The lift-out battery of a cleaning robot needs its lid, 100 a year. Datum: the deck's top face, at the battery's centre; x across, y along.

- Below hangs a tub. Its flange is 232 × 308 × 2.5 mm, top face at z 14, with 3.6 mm holes for M3 at (±112, ±45), (±112, ±135) and (±40, ±150).
- A foam gasket, 6 wide and 5 high, follows a 208 × 284 mm rectangle on the flange, corner radius 15.5; squeeze it by 30%.
- Foam over the cells stands up to z 22.5 and should be lightly pressed.
- On top: a strap handle with M5 studs at y ±100; a power socket, 22 mm thread, at (−85, −106).
- Deck threads for M5 knobs at (0, −178) and (−22, 178); a 7.1 mm peg at (10, 178), 10.5 high, must stop it going in backwards.

Free deck: x ±159, y −205 to 212. The strap lifts 5 kg; allow double. Rain, sun, IP65.

Gasket groove, screw bosses and lugs in one piece would mean a costly mould for 100 a year, so I print it in PA12 and paint it. It is built standing on end, which keeps it flat.

The lid is 244 × 320 mm with a 3 mm top; its skirt is 3 mm thick at the foot and, with 3° of draft outside only, 2.3 mm where it meets the rim. Its underside is at z 22 and presses the cell foam by 0.5 mm. A thick rim comes down to the flange, with a groove 7 mm wide and 3.5 mm deep: the 5 mm gasket is squeezed by 1.5 mm. Twelve melted-in M3 inserts draw the flange up against the rim, which fixes that squeeze.

Two lugs, 40 mm wide and 5 mm thick, take the deck knobs, each stiffened by two webs. One is 22 mm off centre and passes the peg; turned round, the other lands on it.

The skirt ends 0.5 mm above the deck, so the lugs do the seating. Each handle stud carries about 50 N.

The part in CadQuery (millimetres):

```python
"""Battery lid. Its top is z = 0. A rim under it takes the gasket, and the screws that draw the tub's flange up against it."""

import math
import cadquery as cq

DECK_Z = 165
DRAFT = 3
CASE_Y, CASE_WIDE, CASE_LONG, CASE_ROUND, CASE_TOP, CASE_WALL = 280, 244, 320, 10, 190, 3
SOCKET_AT = (-85, 174)
WELL_WIDE = 205
WELL_LONG = 281
CASE_RIM = 11
CASE_GASKET = 5
CASE_GASKET_WIDE = 6
CASE_SQUEEZE = 1.5
STUD_Y = 100
CASE_SCREWS = [(sx * x, sy * y) for sx in (1, -1) for sy in (1, -1) for x, y in ((112, 45), (112, 135), (40, 150))]
LUGS, LUG_WIDE, LUG_THICK, LUG_END = [(0, -178), (-22, 178)], 40, 5, 10  # two knobs screw the case down to the deck


def tan(degrees):
    return math.tan(math.radians(degrees))


def rounded(wide, long, radius):
    return cq.Sketch().rect(wide, long).vertices().fillet(radius)


def block(z, wide, long, radius, high):
    return cq.Workplane("XY", origin=(0, 0, z)).placeSketch(rounded(wide, long, radius)).extrude(high)


def band(z, wide, long, radius, across, high):
    """A closed band about that middle line."""
    outer = block(z, wide + across, long + across, radius + across / 2, high)
    return outer.cut(block(z, wide - across, long - across, radius - across / 2, high))


CASE_HIGH = CASE_TOP - DECK_Z - 0.5
CASE_SEAL = (WELL_WIDE + 3, WELL_LONG + 3, 15.5)  # the gasket's middle line
CASE_HOLES = [(5.5, 0, STUD_Y), (5.5, 0, -STUD_Y), (22.2, SOCKET_AT[0], SOCKET_AT[1] - CASE_Y)]

flare, (wide, long, radius) = 2 * CASE_HIGH * tan(DRAFT), CASE_SEAL
deck, root = DECK_Z - CASE_TOP, CASE_LONG / 2 - CASE_WALL

lid = (
    cq.Workplane("XY", origin=(0, 0, -CASE_HIGH))
    .placeSketch(
        rounded(CASE_WIDE, CASE_LONG, CASE_ROUND),
        rounded(CASE_WIDE - flare, CASE_LONG - flare, CASE_ROUND - flare / 2).moved(cq.Location(cq.Vector(0, 0, CASE_HIGH))),
    )
    .loft(ruled=True)
    .faces(">Z")
    .edges()
    .fillet(4)
)

for x, y in LUGS:  # each with a web at both sides
    side = math.copysign(1, y)
    lug = (
        cq.Workplane("XY", origin=(x, y, deck))
        .placeSketch(rounded(LUG_WIDE, 2 * LUG_END, 4))
        .extrude(LUG_THICK)
        .union(
            cq.Workplane("XY", origin=(x, y + side * (root - abs(y)) / 2, deck))
            .rect(LUG_WIDE, abs(y) - root)
            .extrude(LUG_THICK)
        )
        .cut(cq.Workplane("XY", origin=(x, y, deck)).circle(6.5 / 2).extrude(LUG_THICK))
    )
    lid = lid.union(lug)
    for way in (1, -1):
        web = (
            cq.Workplane("YZ", origin=(x + way * (LUG_WIDE - CASE_WALL) / 2, 0, 0))
            .polyline([(side * root, deck + LUG_THICK), (y, deck + LUG_THICK), (side * root, -7)])
            .close()
            .extrude(CASE_WALL / 2, both=True)
        )
        lid = lid.union(web)

lid = (
    lid.cut(block(-CASE_HIGH, CASE_WIDE - 2 * CASE_WALL, CASE_LONG - 2 * CASE_WALL, CASE_ROUND - CASE_WALL, CASE_HIGH - CASE_RIM))
    .cut(block(-CASE_RIM, wide - 10, long - 10, radius - 5, CASE_RIM - CASE_WALL))
    .cut(band(-CASE_RIM, *CASE_SEAL, CASE_GASKET_WIDE + 1, CASE_GASKET - CASE_SQUEEZE))
    .cut(cq.Workplane("XY", origin=(0, 0, -CASE_RIM)).pushPoints(CASE_SCREWS).circle(4 / 2).extrude(7))  # inserts M3
)
for d, x, y in CASE_HOLES:
    lid = lid.cut(cq.Workplane("XY", origin=(x, y, 0)).circle(d / 2).extrude(5, both=True))

result = lid
```
